This is the floor of a 4.2 kg inspection rover that drives over wet soil. Printed walls, a board tray and a battery dock stand on it. Datum: the rover's centre, x forward, y left, mm.

- The walls' outer faces lie at x -136 and 143, y ±116.
- M4 screws come from below at (135, ±108), (0, ±108), (-16, ±108), (-128, ±108), (135, -76), (93, ±20.4), (-73, 29), (-73, -85), (-10, ±80), (70, ±24).
- 3 mm pins, 8 long, stand 5 proud at (±117, ±109), (±66, ±109), (133.5, 26.3), (138, -83.5), (-112, 27), (-112, -83), (-10, 0), (58, 0), (-130, -68), (-55, -68).
- The dock is held by M4 screws from above at (-127, -7), (-127, -49), (-96, -13), (-96, -43), and drains at (-55, -38).
- A camera block between x 100 and 143, y ±22, swings 2 below the floor's upper face.
- Water must drain from the hull's corners.
- 100 a year.

All the positions lie in one plane, so a flat sheet can hold every printed piece in register. I rout it from 4 mm ABS, which does not rust, and cut every hole from the upper side in one set-up, so their spacing doesn't depend on turning the sheet over.

The pins sit in 3.1 mm holes only 3 mm deep. That leaves 5 mm of each pin standing, and 1 mm of sheet below keeps the holes shut to water. Screws from below pass through 4.5 mm holes. The dock's four screws come from above, so they get 5 mm holes for heat-set inserts, as long as the sheet is thick.

The front is notched 43 mm deep and 44 mm wide, because the camera block would otherwise strike the plate when it looks down. The corners have a 4 mm radius. Four 4.5 mm drains lie at (±118, ±95), just inside the hull's corners, and a fifth lies under the dock's.

The part in CadQuery (millimetres):

```python
"""Bottom plate."""

import cadquery as cq

WHEELS = {"front left": (1, 1, 0, 1), "front right": (1, -1, 7, -1), "rear left": (-1, 1, 0, 1), "rear right": (-1, -1, -29, 1)}
CLEAR = {2.5: 2.9, 3: 3.4, 4: 4.5}
INSERT_HOLE = {2.5: 3.5, 3: 4, 4: 5}
DOWEL_SEAT = 3.1
DOWEL_SEAT_DEPTH = 3
FRONT = 143
REAR = 136
BODY_W = 232
PLATE_T = 4
CORNER_R = 4
SIDE = BODY_W / 2
SCREW_INSET = 8
PARTITION_T = 4
POST_X, POST_Y = FRONT - SCREW_INSET, SIDE - SCREW_INSET
SEAM_X = -9
SEAM_POST_X = SEAM_X - 7
CAMERA_BAY_W, CAMERA_BAY_X = 44, 100
BAY_Y, BAY_W, BAY_X = -28, 100, -47
BAY_LEFT, BAY_RIGHT = BAY_Y + BAY_W / 2 + PARTITION_T, BAY_Y - BAY_W / 2 - PARTITION_T
LID_SCREWS = [(x, y) for x in (POST_X, 0, SCREW_INSET - REAR) for y in (POST_Y, -POST_Y)]
REAR_SCREWS = [(SEAM_POST_X, POST_Y), (SEAM_POST_X, -POST_Y)]
NOSE_SCREWS = [(POST_X, -76), (CAMERA_BAY_X - 7, 20.4), (CAMERA_BAY_X - 7, -20.4)]
BAY_SCREWS = [(BAY_X - 26, BAY_LEFT + 3), (BAY_X - 26, BAY_RIGHT - 3)]
BLOCK_DOWELS = [(117, 109), (66, 109)]
NOSE_DOWELS = [(133.5, 26.3), (138, -83.5)]
BAY_DOWELS = [(-112, BAY_LEFT + 1), (-112, BAY_RIGHT - 1)]
TRAY_DOWELS = [(-10, 0), (58, 0)]
DRAINS = [(x, y) for x in (118, -118) for y in (95, -95)]  # in the hull's corners
DOCK_SCREWS = [(-80, 21), (-80, -21), (-49, 15), (-49, -15)]
DOCK_DOWELS = [(-83, -40), (-8, -40)]
WELL_X = -13
WELL_W = 10
DOCK_DRAIN = (WELL_X + WELL_W / 2, -10)
TRAY_SCREWS = [(-10, 80), (-10, -80), (70, 24), (70, -24)]


def in_bay(points):
    """Points of the dock, as they lie on the bottom plate."""
    return [(BAY_X + x, BAY_Y + y) for x, y in points]


FLOOR_SCREWS = LID_SCREWS + REAR_SCREWS + NOSE_SCREWS + BAY_SCREWS + TRAY_SCREWS
DOWELS = [(end * x, side * y) for end, side, _, _ in WHEELS.values() for x, y in BLOCK_DOWELS] + NOSE_DOWELS + BAY_DOWELS + TRAY_DOWELS + in_bay(DOCK_DOWELS)
BOTTOM_HOLES = {(CLEAR[4], PLATE_T): FLOOR_SCREWS + DRAINS + in_bay([DOCK_DRAIN]), (INSERT_HOLE[4], PLATE_T): in_bay(DOCK_SCREWS), (DOWEL_SEAT, DOWEL_SEAT_DEPTH): DOWELS}

sheet = (
    cq.Workplane("XY")
    .polyline([
        (-REAR, -SIDE),
        (FRONT, -SIDE),
        (FRONT, -CAMERA_BAY_W / 2),
        (CAMERA_BAY_X, -CAMERA_BAY_W / 2),
        (CAMERA_BAY_X, CAMERA_BAY_W / 2),
        (FRONT, CAMERA_BAY_W / 2),
        (FRONT, SIDE),
        (-REAR, SIDE),
    ])
    .close()
    .extrude(PLATE_T)
    .edges("|Z")
    .fillet(CORNER_R)
)
for (d, depth), points in BOTTOM_HOLES.items():
    sheet = sheet.faces(">Z").workplane(origin=(0, 0, PLATE_T)).pushPoints(points).hole(d, depth)

result = sheet
```
